The battery cover of a hand-held remote has to open only with a screwdriver, and its screw must stay with it. Take z from the remote's outer face inward and y from the middle of the battery tray. The rear shell has a recess 54.7 × 35.5 mm with a ledge at z 1.5. Beyond one long edge a slot 10.3 mm wide runs 2.4 mm under the shell's skin, from z 1.5 inward. Beyond the other edge, at y 20.6, a pocket 6 mm wide has its seat at z 3.5 for a 2.2 mm screw, whose head is 4.2 mm across and 1.8 mm high; a 4 mm push-on washer has room behind the seat. Three AAA cells, 34 g together, and their contacts come up to z 1.6. Nothing may stand proud of the outer face. The plant makes 200,000 remotes a year.

One screw is the least that demands a tool, so the other edge has to hold by shape. A tongue 10 mm wide and 1.2 mm thick reaches 2.4 mm past the plate, under the shell's skin, and the door swings shut from there.

The plate is 54.4 × 35.2 mm, which leaves 0.15 mm all round. It is 1.5 mm thick, because the contacts start at 1.6. It lies on the ledge, so the shell takes the pressure of a hand and the door only has to hold in 34 g of cells.

A head 1.8 mm high can't hide in a 1.5 mm plate. The door therefore has an ear, 5.6 mm wide, whose floor steps down 2 mm, and the head lies 0.2 mm below the face. The hole is 2.5 mm. The washer, pushed on the screw behind the ear, can't pass it and keeps the screw on the door.

ABS injection moulding makes it in the shell's colour, with no slides.

CAD program (FreeCAD, mm):

```python
"""Remote door. Z runs inward from its outer face; the middle of the battery tray lies at y = 9, not at the origin."""

import math
import FreeCAD as App
import Part
from FreeCAD import Vector

LEAST_DRAFT = 0.6
BIG_CLEAR = 2.5
AAA_Y = 9
TRAY_HALF = (24.2, 16.7)
LID_THICK = 1.5
LID_SCREW, LID_EAR, LID_SINK = 20.6, 5.6, 2  # the door's ear steps down, so that the screw's head lies below its face
LID_TONGUE = (10, 2.4, 1.2)  # width, reach and thickness of the tongue at its other edge


def slope(degrees):
    return math.tan(math.radians(degrees))


def block(x0, x1, y0, y1, z0, z1):
    return Part.makeBox(abs(x1 - x0), abs(y1 - y0), abs(z1 - z0), Vector(min(x0, x1), min(y0, y1), min(z0, z1)))


def ring_of(points):
    return Part.makePolygon([Vector(*p) for p in points + points[:1]])


def rib(x0, x1, y0, y1, root, tip, draft=LEAST_DRAFT):
    """A block that narrows from its root to its tip."""
    (x0, x1), (y0, y1), lean = sorted((x0, x1)), sorted((y0, y1)), abs(tip - root) * slope(draft)
    return Part.makeLoft([ring_of([(x0 + d, y0 + d, z), (x1 - d, y0 + d, z), (x1 - d, y1 - d, z), (x0 + d, y1 - d, z)]) for d, z in ((0, root), (lean, tip))], True, True)


def lid_plate(grow=0):
    half_x, half_y = TRAY_HALF[0] + 3 + grow, TRAY_HALF[1] + 0.9 + grow
    plate = block(-half_x, half_x, AAA_Y - half_y, AAA_Y + half_y, 0, LID_THICK)
    return plate.makeFillet(1, [e for e in plate.Edges if e.BoundBox.ZLength > LID_THICK / 2])


def lid_ear(bottom, grow=0):
    """The door's ear, from a height up to its seat."""
    half, start, top = LID_EAR / 2 + grow, TRAY_HALF[1] + 0.2 - 2 * grow, LID_SINK + LID_THICK
    ear = rib(-half, half, start, LID_SCREW + half, bottom, top)
    ear = ear.makeFillet(2, [e for e in ear.Edges if e.BoundBox.ZLength > (top - bottom) / 2 and e.CenterOfMass.y > LID_SCREW])
    return ear.translated(Vector(0, AAA_Y, 0))


def lid_well():
    """The room over the door's ear, where the screw's head lies."""
    return block(-LID_EAR, LID_EAR, AAA_Y + TRAY_HALF[1] + LID_THICK + 0.1, AAA_Y + LID_SCREW + LID_EAR, -1, LID_SINK)


(width, reach, thick), edge = LID_TONGUE, AAA_Y - TRAY_HALF[1] - 0.9
door = lid_plate().fuse(lid_ear(0)).removeSplitter()
door = door.cut(lid_well())
door = door.cut(Part.makeCylinder(BIG_CLEAR / 2, LID_SINK + LID_THICK + 2, Vector(0, AAA_Y + LID_SCREW, -1)))

# tongue
profile = [(edge - reach, LID_THICK), (edge + 1.8, LID_THICK), (edge + 0.6, LID_THICK + thick), (edge - reach + 0.3, LID_THICK + thick), (edge - reach, LID_THICK + thick - 0.3)]
tongue = Part.Face(ring_of([(-width / 2, y, z) for y, z in profile])).extrude(Vector(width, 0, 0))
door = door.fuse(tongue).removeSplitter()

result = door
Part.show(result)
```
